Behind a syringe pump's upright body sit a motor and a circuit board that need a back, and a roof against dripping reagent; 400 a year. Depths are from the body's front face, heights from the bench. The back's outer face is at depth 115.5, and the roof's top at 204, where the body has a groove 1.5 mm high and 2 mm deep, its floor at depth 10. The panel's own floor rests on the foot, whose top is at height 10 and whose rear edge is at depth 57. M3 threads at x ±15, height 36.5, hold it to the motor's plate. The board needs six M3 standoffs at x ±22, heights 48, 113 and 178, an opening at height 58 for a 15-pole D-sub with jack screws at x ±16.65, and a switch opening at (16 left, 144), seen from the front. Side covers lie 60 mm apart, each with M3 screws at depth 107.5, heights 26 and 188. Six valve leads come down through the roof at depth 78, and two motor screws are tightened from below at (±23.6, 95.9).

Back, roof and floor are one 1 mm sheet of 5052-H32, which bends at a 1 mm inside radius without cracking. Without a seam between roof and back, drips can't reach the board there. At the lead hole they could: six Ø2 leads fill only a quarter of the grommet's Ø10 bore, and reagent would run down them to the board. So the bore is filled with silicone, between the leads too, once they are in. It is a neutral-cure grade, as the acid from the common kind corrodes copper. The leads then stay with the panel when it comes off, and are unplugged at the valves; to change one, the filling is cut out and renewed.

The roof's front edge slides 1.5 mm into the body's groove, so two M3 screws at the bottom hold the whole panel. Their holes are Ø4, to take up the scatter of the bends.

Two side flanges, 14.5 mm deep, stiffen the back and carry clinch nuts for the covers. They stop 8 mm short of roof and floor, with relief slots, so that the bends don't run into each other. The flanges are bent first, then the floor and last the roof, with a punch 55 mm long that fits into the 58 mm between the flanges. Bent earlier, the roof would stand 105 mm up beside the flanges' punch, in the way of the press brake's ram.

All openings are laser-cut in the flat, among them six Ø4.2 holes for clinched standoffs, the connector and switch windows, a Ø14 grommet hole in the roof, and two Ø10 holes in the floor for the motor screws.

CAD program (CadQuery, mm):

```python
"""Rear panel. Back, deck and floor in one sheet, with a flange for each side cover. z = 0 is the floor's underside, 10 above the bench."""

import math
import cadquery as cq

DEPTH = 145.5
SCREW_Y = 20  # axis of the lead screw
EDGE = 0.5
SIDES = (-1, 1)
FOOT_T = 10
FOOT_BACK = 57
BODY_T, RIB_OUT = 12, 30
GROOVE_DEPTH = 2
MANIFOLD_D = 30
POST_H = 23.5
PLATE_Z = FOOT_T + POST_H
PLATE_T = 6
BELT_PITCH = 3
BELT_L = 180
MOTOR_TEETH = 20
SCREW_TEETH = 30
MOTOR_PULLEY_R, SCREW_PULLEY_R = (n * BELT_PITCH / math.tau for n in (MOTOR_TEETH, SCREW_TEETH))
FREE_RUN = (BELT_L - math.pi * (MOTOR_PULLEY_R + SCREW_PULLEY_R)) / 2
BELT_CENTRES = round(FREE_RUN - (SCREW_PULLEY_R - MOTOR_PULLEY_R) ** 2 / (2 * FREE_RUN), 1)
MOTOR_Y = SCREW_Y + BELT_CENTRES
MOTOR_HOLES = 47.14
ACCESS_D = 10
FLOOR_ACCESS = [(s * MOTOR_HOLES / 2, MOTOR_Y + MOTOR_HOLES / 2) for s in SIDES]
SHEET_T = 1
BEND_R = 1
BACK_Y, DECK_Z = DEPTH - MANIFOLD_D, 204
DECK_FRONT, FLOOR_FRONT = BODY_T - GROOVE_DEPTH + 0.5, FOOT_BACK - 3
FLANGE_L, FLANGE_INSET, RELIEF_W = 14.5, 8, 1.5
COVER_SCREW_Y, COVER_SCREW_Z = BACK_Y - 8, (26, 188)
PANEL_SCREW_X, CLINCH_D, SHEET_HOLE = 15, 4.2, 4  # wide holes take up the scatter of the bends
GROMMET_Y = 78
GROMMET_HOLE = 14  # the grommet's bore is filled with neutral-cure silicone once the leads are in
BOARD_Z = 113
BOARD_HOLES = [(s * 22, y) for s in SIDES for y in (-65, 0, 65)]
DSUB_AT = (0, -55)
DSUB_SCREW_X = 16.65
DSUB_CUTOUT = (27.5, 10.5)
ADDRESS_AT, ADDRESS_WINDOW = (-16, 31), (10, 14)


def panel_holes():
    """(x, height, diameter) of the round holes in the rear panel's back."""
    return ([(x, BOARD_Z + y, CLINCH_D) for x, y in BOARD_HOLES] + [(s * PANEL_SCREW_X, PLATE_Z + PLATE_T / 2, SHEET_HOLE) for s in SIDES]
            + [(s * DSUB_SCREW_X, BOARD_Z + DSUB_AT[1], 3.2) for s in SIDES])


inner, outer_r = BACK_Y - SHEET_T, BEND_R + SHEET_T
low, high = FOOT_T + FLANGE_INSET, DECK_Z - FLANGE_INSET
back = cq.Workplane("XZ", origin=(0, BACK_Y, -FOOT_T))
side = cq.Workplane("YZ", origin=(-RIB_OUT, 0, -FOOT_T))

profile = [(FLOOR_FRONT, FOOT_T), (BACK_Y, FOOT_T), (BACK_Y, DECK_Z), (DECK_FRONT, DECK_Z), (DECK_FRONT, DECK_Z - SHEET_T),
           (inner, DECK_Z - SHEET_T), (inner, FOOT_T + SHEET_T), (FLOOR_FRONT, FOOT_T + SHEET_T)]
panel = (
    side.polyline(profile).close().extrude(2 * RIB_OUT)
    .edges("|X and >>Y[-2]").fillet(BEND_R)
    .edges("|X and >Y").fillet(outer_r)
)

reliefs = (
    back.pushPoints([(s * RIB_OUT, (low + high) / 2) for s in SIDES])
    .rect(2 * (outer_r + EDGE), high - low + 2 * RELIEF_W)
    .extrude(SHEET_T)
)
right = [(RIB_OUT - SHEET_T, inner), (RIB_OUT - SHEET_T, BACK_Y - FLANGE_L), (RIB_OUT, BACK_Y - FLANGE_L), (RIB_OUT, BACK_Y)]
flanges = (
    cq.Workplane("XY", origin=(0, 0, low - FOOT_T))
    .polyline(right + [(-x, y) for x, y in reversed(right)]).close()
    .extrude(high - low)
    .edges("|Z and >>Y[-2]").fillet(BEND_R)
    .edges("|Z and >Y").fillet(outer_r)
)
panel = panel.cut(reliefs).union(flanges)

for x, z, d in panel_holes():
    panel = panel.cut(back.moveTo(x, z).circle(d / 2).extrude(SHEET_T))
for (x, y), (w, h) in ((DSUB_AT, DSUB_CUTOUT), (ADDRESS_AT, ADDRESS_WINDOW)):
    panel = panel.cut(back.moveTo(x, BOARD_Z + y).rect(w, h).extrude(SHEET_T).edges("|Y").fillet(2))

cover_screws = side.pushPoints([(COVER_SCREW_Y, z) for z in COVER_SCREW_Z]).circle(CLINCH_D / 2).extrude(2 * RIB_OUT)
grommet = cq.Workplane("XY", origin=(0, GROMMET_Y, DECK_Z - FOOT_T)).circle(GROMMET_HOLE / 2).extrude(-SHEET_T)
access = cq.Workplane("XY").pushPoints(FLOOR_ACCESS).circle(ACCESS_D / 2).extrude(SHEET_T)

result = panel.cut(cover_screws).cut(grommet).cut(access)
```
